A spindle drives the slide valve of a model steam engine, and is also the place where its owner should correct the valve's position from outside, with the steam chest shut. Heights are from the driving fork's top face at mid-travel; everything moves up to 2.9 mm each way. The fork is tapped M2.5, 5 mm deep, with room on top for a 2 mm lock nut. A gland bored 2.5 mm starts at 8.2 mm, an O-ring of 2.5 x 1 mm sits at 26.7 mm, and the chest's inside begins at 28.2 mm. The valve's centre is at 37.2 mm. There a loose nut, 3 mm thick, lies in the valve's back and can't turn; it can be tapped to suit, up to M2. The valve drags with 9 N in steam at 138 °C. Fifty a year.

Neither the fork nor the valve's nut can turn, so a spindle with opposite threads works as a turnbuckle. I cut M2.5 right-hand below and M2 left-hand above. One turn moves the valve by both pitches, 0.45 + 0.40 = 0.85 mm, and the lock nut on the fork holds the setting.

Flats 2 mm apart and 2 mm high sit just above the lower thread. At the top of the travel they still stay about 0.6 mm below the gland, so they never enter its bore.

Between the threads the spindle is ground to 2.46 mm. This plain length covers the O-ring's whole travel, and the upper thread stays inside the chest. The total length is about 44.5 mm, with 3.8 mm screwed into the fork.

The drag puts only 5 MPa on the M2 core. Heat and wet decide the material: 420 stainless, which also grinds well for the seal.

CAD program (CadQuery, mm):

```python
"""Valve spindle, upright: z = 0 is its lower end, 3.8 mm below the fork's top face."""

from math import cos, radians, sin, sqrt
import cadquery as cq

PLAY = 0.04
M2 = 2
M2_5 = 2.5
SHEET = 1.5
GASKET = 0.25
EDGE = 0.3
BASE_H = 30
BED_Z = SHEET + BASE_H
SHAFT_H = 8
SHAFT_Z = BED_Z + SHAFT_H
COLUMN_L = 79
PLATFORM_Z = BED_Z + COLUMN_L
GUIDE_FLANGE = 1.5
CYLINDER_L = 36
LOWER_T = 2.5
GUIDE_Z = PLATFORM_Z + SHEET
LOWER_Z = GUIDE_Z + GUIDE_FLANGE
CYLINDER_Z = LOWER_Z + LOWER_T + GASKET
PORTS_Z = CYLINDER_Z + CYLINDER_L / 2
SPINDLE_THREAD, SPINDLE_TIP, SPINDLE_SEAT, SPINDLE_FLATS, SPINDLE_FLAT_W = 6.5, 3.5, 3.8, 2, 2
ECCENTRICITY = 2.4
ADVANCE = 114
ECC_ROD_L = 36.5
FORK_H = 14.5
LINK_R = 43
LINK_PIN_ANGLE = 13
DIE_MID = 43  # height of the die over the shaft when the valve is central
RUN_OUT = 0.9
CRANK_ANGLE, ROD_LEAN = 25, 4


def polar(r, angle):
    return cq.Vector(r * cos(radians(angle)), r * sin(radians(angle)))


def meet(a, ra, b, rb):
    """The point ra from a and rb from b, on the right of the way from a to b."""
    d, u = (b - a).Length, (b - a).normalized()
    along = (ra**2 - rb**2 + d**2) / (2 * d)
    return a + u * along + cq.Vector(u.y, -u.x) * sqrt(ra**2 - along**2)


SHAFT = cq.Vector(0, SHAFT_Z)
PORTS = cq.Vector(0, PORTS_Z)
AHEAD, ASTERN = (SHAFT + polar(ECCENTRICITY, CRANK_ANGLE + s * ADVANCE) for s in (1, -1))
AHEAD_PIN = AHEAD + polar(ECC_ROD_L, 90 - ROD_LEAN)
ASTERN_PIN = meet(ASTERN, ECC_ROD_L, AHEAD_PIN, 2 * ECC_ROD_L * sin(radians(LINK_PIN_ANGLE)))
LINK_CENTRE = meet(AHEAD_PIN, ECC_ROD_L, ASTERN_PIN, ECC_ROD_L)
DIE = cq.Vector(0, LINK_CENTRE.y + sqrt(LINK_R**2 - LINK_CENTRE.x**2))
VALVE = PORTS + DIE - SHAFT - cq.Vector(0, DIE_MID)
SPINDLE_L = round(VALVE.y + SPINDLE_TIP - DIE.y - FORK_H + SPINDLE_SEAT, 1)

plain_to = SPINDLE_L - SPINDLE_THREAD - RUN_OUT
flats = (
    cq.Workplane("XY", origin=(0, 0, SPINDLE_THREAD))
    .rarray(SPINDLE_FLATS + M2_5, 1, 2, 1)
    .box(M2_5, M2_5, SPINDLE_FLAT_W, centered=(True, True, False))
)
spindle = (
    cq.Workplane("XY")
    .circle(M2_5 / 2)
    .extrude(SPINDLE_THREAD)
    .faces(">Z")
    .workplane()
    .circle((M2_5 - PLAY) / 2)
    .extrude(plain_to - SPINDLE_THREAD)
    .faces(">Z")
    .workplane()
    .circle(M2 / 2)
    .extrude(SPINDLE_L - plain_to)  # left-hand thread
    .faces("<Z or >Z")
    .edges()
    .chamfer(EDGE)
    .cut(flats)
)

result = spindle
```
